A wrist support turns with the forearm: a C-shaped spool runs in a curved guide. The guide goes onto the spool's barrel from one end, and this part then closes that end. Datum: the barrel's end face and axis.

- Barrel: 70 mm across, with a U-shaped mouth, 56.6 mm wide at this end, that the wrist enters from the side.
- Its end has pockets from 29.8 to 33.2 mm in radius. Two of them run from 3.6° to 43.5° either side of the line opposite the mouth.
- Pilot holes for three 2.2 mm tapping screws lie at radius 31.6, at 0° and ±90° from that line.
- The guide starts 0.3 mm from the end face. It has a channel there, 3.2 mm deep, from radius 37.3 to 40.4, by which it must be kept on the spool.
- Load: about 110 N radially through that channel, from 30 N at the hand.
- 3,000 a year; touches skin.

The channel calls for a hook: a land 3 mm high, from radius 37.6 to 40, stands on a 3 mm flange and runs in the guide with 0.3 mm of play on its inner side. It keeps the guide on although the ring is open.

Three small screws shouldn't carry 110 N sideways. Two curved spigots, 1.2 mm high, fit the barrel's pockets with 0.1 mm of play and take that load, so the screws only clamp. Their heads sink 1.2 mm into counterbores.

The mouth is at least 56.5 mm wide, flush with the barrel's to within 0.1 mm, so no step stands into the opening. Its outer edge has a 0.8 mm radius and the flange's rim a 1.2 mm radius, as skin meets both. The arms beside the mouth end in two horns of 8 mm radius, but the mouth cuts each past its middle, which by itself would leave a sharp corner of about 80°, and the land's two ends there would run out to 45° edges. The wrist slides in past all four, so the mouth's radius runs on down both horns' corners, and the land's ends get a 1 mm radius. Round the mouth, 1 mm would reach the screws' counterbores; 0.8 mm leaves 0.2 mm beside them.

Glass-filled PA6 keeps the land stiff. The part is moulded in a plain two-plate mould, parted below the flange's rounded edge.

CAD program (build123d, mm):

```python
"""Rail cheek."""

import math
from build123d import *

WELL_D = 4.6
CLEAR_D = 2.5
FLANGE_EDGE = 1.2
RAIL_R, FLANGE_T, BARREL_R, MOUTH_R, MOUTH_FLARE, MOUTH_EDGE = 40, 3, 35, 28, 3, 0.8
LAND_R = 37.6
LAND_H = 3
LAND_EDGE = 1
RING_DRAFT = 0.6
HORN_X, HORN_Y, HORN_R = -25, 28.5, 8
RAIL_SCREWS = [(31.6, 0), (31.6, 90), (31.6, -90)]


def tan(degrees):
    return math.tan(math.radians(degrees))


def polar(radius, degrees):
    return radius * math.cos(math.radians(degrees)), radius * math.sin(math.radians(degrees))


def course(posts):
    """A band's heading from each post (x, y, radius) to the next. It turns left round a positive radius; 0 is an end."""
    return [math.atan2(b[1] - a[1], b[0] - a[0]) + math.asin((a[2] - b[2]) / math.dist(a[:2], b[:2])) for a, b in zip(posts, posts[1:])]


def turns(posts):
    """How far the band turns round each inner post, in radians."""
    ways = course(posts)
    return [(b - a) % math.tau if post[2] > 0 else -((a - b) % math.tau) for post, a, b in zip(posts[1:], ways, ways[1:])]


def track(posts, aside=0):
    """The lines and arcs that run so far to the right of the band's middle."""
    def spot(post, way):
        return Vector(post[0] + (post[2] + aside) * math.sin(way), post[1] - (post[2] + aside) * math.cos(way))

    edges = []
    for a, b, way, turn in zip(posts, posts[1:], course(posts), [*turns(posts), 0]):
        edges.append(Edge.make_line(spot(a, way), spot(b, way)))
        if turn:
            edges.append(Edge.make_three_point_arc(*(spot(b, way + turn * part) for part in (0, 0.5, 1))))
    return edges


def belt(circles):
    """The outline of a belt round circles (x, y, radius), listed anticlockwise."""
    return Face(Wire(track([*circles, *circles[:2]])[:-1]))


def sector(inner, outer, first, last):
    with BuildSketch() as flat:
        with BuildLine():
            ThreePointArc(*(polar(outer, a) for a in (first, (first + last) / 2, last)))
            Line(polar(outer, last), polar(inner, last))
            ThreePointArc(*(polar(inner, a) for a in (last, (first + last) / 2, first)))
            Line(polar(inner, first), polar(outer, first))
        make_face()
    return flat.face()


def wedge(inner, outer, first, last, start, end):
    """A drafted sector of a ring, of these sizes at z = start."""
    less = abs(end - start) * tan(RING_DRAFT)
    turn = math.degrees(less / inner)
    faces = [Pos(0, 0, start) * sector(inner, outer, first, last), Pos(0, 0, end) * sector(inner + less, outer - less, first + turn, last - turn)]
    return Solid.make_loft([face.outer_wire() for face in faces], ruled=True)


def mouth(rear, front):
    """The rail's U-shaped opening between two ends, each a height and how much wider it is there."""
    faces = [Pos(0, 0, z) * belt([(0, 0, MOUTH_R + grow), (-60, 0, MOUTH_R + grow + 60 * tan(MOUTH_FLARE))]) for z, grow in (rear, front)]
    return Solid.make_loft([face.outer_wire() for face in faces], ruled=True)


def rail_flange():
    """A flange with its two horns and the land that runs in the guide, its inner face at z = 0."""
    with BuildPart() as flange:
        extrude(belt([(0, 0, RAIL_R), (HORN_X, HORN_Y, HORN_R), (HORN_X, -HORN_Y, HORN_R)]), amount=FLANGE_T)
        fillet(flange.edges().group_by(Axis.Z)[-1], FLANGE_EDGE)
        with BuildSketch(Plane.XZ):
            Polygon((LAND_R, 0), (LAND_R + 0.05, -LAND_H), (RAIL_R - 0.05, -LAND_H), (RAIL_R, 0), align=None)
        revolve(axis=Axis.Z)
    return flange.part


def mouth_edges(flange, z):
    """The edges of the opening in a flange's outer face, which the wrist meets."""
    return flange.edges().filter_by_position(Axis.Z, z - 0.01, z + 0.01).filter_by(lambda edge: abs((edge @ 0.5).Y) < MOUTH_R + 1.5 and (edge @ 0.5).X < MOUTH_R + 1)


with BuildPart() as cheek:
    add(rail_flange())
    add(mouth((-LAND_H, 0.32), (FLANGE_T, 0.25)), mode=Mode.SUBTRACT)
    fillet(mouth_edges(cheek, FLANGE_T), MOUTH_EDGE)  # it runs on down the horns' corners
    fillet(cheek.edges().filter_by(lambda edge: abs(edge.center().Z + LAND_H / 2) < 1).sort_by(Axis.X)[:2], LAND_EDGE)  # the land's two ends, which the wrist passes
    for first, last in ((5.5, 43.2), (-43.2, -5.5)):  # spigots that centre it on the barrel
        add(wedge(MOUTH_R + 1.9, BARREL_R - 1.9, first, last, 0, -1.2))
    with Locations(Plane.XY.offset(FLANGE_T)), Locations(*[polar(*spot) for spot in RAIL_SCREWS]):
        CounterBoreHole(CLEAR_D / 2, WELL_D / 2, 1.2)

result = cheek.part
```
